Two elastic bands run round a pair of rollers at the back of a hip belt. They must not jump off when slack, and clothing should be kept out. This piece closes the space behind the rollers. The datum is the middle of the axle.

- The axle is 108 mm long and 8 across, with an M4 thread in each end.
- The bracket's arm ends in a flat face 17 mm behind the axle's centre, 17 mm high, with one M4 thread in its middle.
- The rollers have 22 mm drums, and 30 mm rims near the axle's ends. They stop 0.5 mm short of each end.
- A sewn lap 4.5 mm thick must pass behind each drum.
- Each roller pulls on the axle with 255 N, 30 mm from the middle. The axle's ends should be steadied.
- It should stand out as little as possible behind the wearer.
- 500 a year.

A strip bent to a U does all of this but steady the axle's ends. Its back lies flat on the arm, and its two ears reach forward to the axle's ends. That leaves 6 mm behind each drum for the lap and 2 mm behind the rims. Screwed at three points, it also keeps the axle from sliding or turning in the arm. It hardly stiffens the axle's ends: they stand 44 mm out from the 20 mm wide arm, and over that length a 2 mm strip resists with only some 33 N for each millimetre that it bends. So it takes a few newtons at most, and the axle must carry the rollers' pull by itself. It does: 255 N, 20 mm out from the arm, stresses the 8 mm stainless rod to 101 MPa, against a yield of 190 MPa or more, and bends its ends by 0.05 mm. So the guard misses the wish for steadied ends. Even to halve that 0.05 mm, its back would have to be 7 mm thick, and would stand out 5 mm more. As the rod is strong enough alone, I keep to 2 mm.

I laser-cut it from 2 mm 5052, which takes an inside bend of 2 mm without cracking, and fold both ears on the brake. The strip is 20 mm high. Inside, it measures 108 mm, so the ears sit on the ends of the axle and the rollers keep their play. The ears are rounded about the axle, with no corners to catch cloth.

The holes are 5 mm for M4 screws. That half millimetre all round takes up the error of two bends. Only 2 mm and a screw head stand out behind.

CAD program (CadQuery, mm):

```python
"""Roller guard. A strip bent to a U: the inside of its back lies on z = 0, and its ears stand up to the axle's ends."""

import cadquery as cq

AXLE_Y = 58
AXLE_L = 108
ROLLER_D = 22
GUARD_T = 2
GUARD_H = 20
GUARD_GAP = 6
GUARD_R = 2
GUARD_HOLE = 5

GUARD_Y = AXLE_Y + ROLLER_D / 2 + GUARD_GAP

reach, outside = GUARD_Y - AXLE_Y, AXLE_L / 2 + GUARD_T

inner = (
    cq.Workplane("XY")
    .box(AXLE_L, 2 * GUARD_H, 3 * reach, centered=(True, True, False))
    .edges("|Y and <Z")
    .fillet(GUARD_R)
)
ears = (
    cq.Workplane("YZ")
    .slot2D(2 * reach + GUARD_H, GUARD_H, 90)
    .extrude(AXLE_L, both=True)
)
guard = (
    cq.Workplane("XY", origin=(0, 0, -GUARD_T))
    .box(2 * outside, GUARD_H, 2 * reach + GUARD_T, centered=(True, True, False))
    .edges("|Y and <Z")
    .fillet(GUARD_R + GUARD_T)
    .cut(inner)
    .intersect(ears)
    .faces("<Z")
    .workplane(origin=(0, 0, 0))
    .hole(GUARD_HOLE)
    .faces(">X")
    .workplane(origin=(0, 0, reach))
    .hole(GUARD_HOLE)
)

result = guard
```
